- The entry for a syringe needle in the end of a valve's shaft, used by people in gloves. Needle: 0.72 × 51 mm, square-ended.
- Datum: the shaft's front face. The needle must reach a ceramic face 46.5 mm behind it.
- The guide sits in a 3.3 mm hole, 25 mm deep, whose axis is 2.5 mm from the shaft's axis.
- It pushes on a steel tube, 1.6 mm outside and 0.9 mm bore, whose front end is 0.7 mm behind the datum. The shaft lines the tube up.
- The tube squeezes a soft seal. As that wears, the user presses the guide in by thumb, 0.8 mm in all. It should slide at about 30 N and stay put when the needle is pulled out with 3 N.
- A knob with a 10 mm bore, centred on the shaft, must slide off over the guide.
- Rinsed with water, methanol, ethanol or acetonitrile, 4 to 80 °C.
- 3,000 a year.

A gloved hand needs a target wider than the needle, so the mouth is a funnel of 3.2 mm that narrows to 0.8 mm over 3 mm. It stands 3.3 mm in front of the shaft. The needle then travels 49.8 mm to the ceramic, within its 51 mm.

The 4.8 mm head gives the thumb a face to press. Its edge lies 2.5 + 2.4 = 4.9 mm from the shaft's axis, so it just passes through the knob's bore. Its underside starts 0.8 mm off the shaft, which is the travel for wear.

Four slim ribs hold the guide. Each stands 0.04 mm proud of the hole's wall and crushes as it enters. I estimate 30 N to slide, still to be tested. A plain press fit would vary more with the hole's size.

The tube sits loosely in a socket of 1.65 mm that widens with 0.5° of draft, and bears on the step at its end. Polypropylene resists the rinsing liquids, yields at the ribs without cracking, and moulds cheaply.

The part in OpenSCAD (millimetres):

```openscad
// Needle guide. Crush ribs hold it in the shaft, so that a thumb can press it further; the needle tube is loose in its socket.
// z = 0 is the guide's front, 3.3 mm in front of the shaft's front face; z points out of the shaft.

$fn = 96;
eps = 0.01;

// the rounding of the head's front edge; the length of the ribs' lead-in, which is 0.2 deep
EDGE = 0.3;
LEAD_IN = 0.8;

NEEDLE_BORE = 0.8;

GUIDE_HEAD_D = 4.8;
GUIDE_HEAD_L = 2.5;
FUNNEL_D = 3.2;
FUNNEL_L = 3;

GUIDE_D = 3.2;
GUIDE_L = 8;
GUIDE_THROAT_END = 4;
GUIDE_SOCKET_D = 1.65;
GUIDE_DRAFT = 0.5;

GUIDE_HOLE_D = 3.3;

// they slide in the shaft at about 30 N
RIBS = 4;
RIB_R = 0.3;
RIB_L = 4.5;
RIB_CRUSH = 0.04;

// How far a drafted wall moves sideways over a length.
function draft(length) = length * tan(GUIDE_DRAFT);

// Head, stem, funnel, needle bore and socket, as (radius, z).
module body() {
    rotate_extrude()
        polygon(concat(
            [
                [FUNNEL_D / 2, 0],
                [NEEDLE_BORE / 2, -FUNNEL_L],
                [NEEDLE_BORE / 2, -GUIDE_THROAT_END],
                [GUIDE_SOCKET_D / 2, -GUIDE_THROAT_END],
                [GUIDE_SOCKET_D / 2 + draft(GUIDE_L - GUIDE_THROAT_END), -GUIDE_L],
                [GUIDE_D / 2 - draft(GUIDE_L - GUIDE_HEAD_L), -GUIDE_L],
                [GUIDE_D / 2, -GUIDE_HEAD_L],
                [GUIDE_HEAD_D / 2, -GUIDE_HEAD_L]
            ],
            [for (a = [0 : 7.5 : 90])
                [GUIDE_HEAD_D / 2 - EDGE + EDGE * cos(a), -EDGE + EDGE * sin(a)]]
        ));
}

// A crush rib with its lead-in, hanging from z = 0.
module rib() {
    rotate_extrude()
        polygon([
            [0, eps],
            [RIB_R, eps],
            [RIB_R, LEAD_IN - RIB_L],
            [RIB_R / 3, -RIB_L],
            [0, -RIB_L]
        ]);
}

union() {
    body();
    for (i = [0 : RIBS - 1])
        rotate([0, 0, i * 360 / RIBS])
            translate([GUIDE_HOLE_D / 2 + RIB_CRUSH - RIB_R, 0, -GUIDE_HEAD_L])
                rib();
}
```
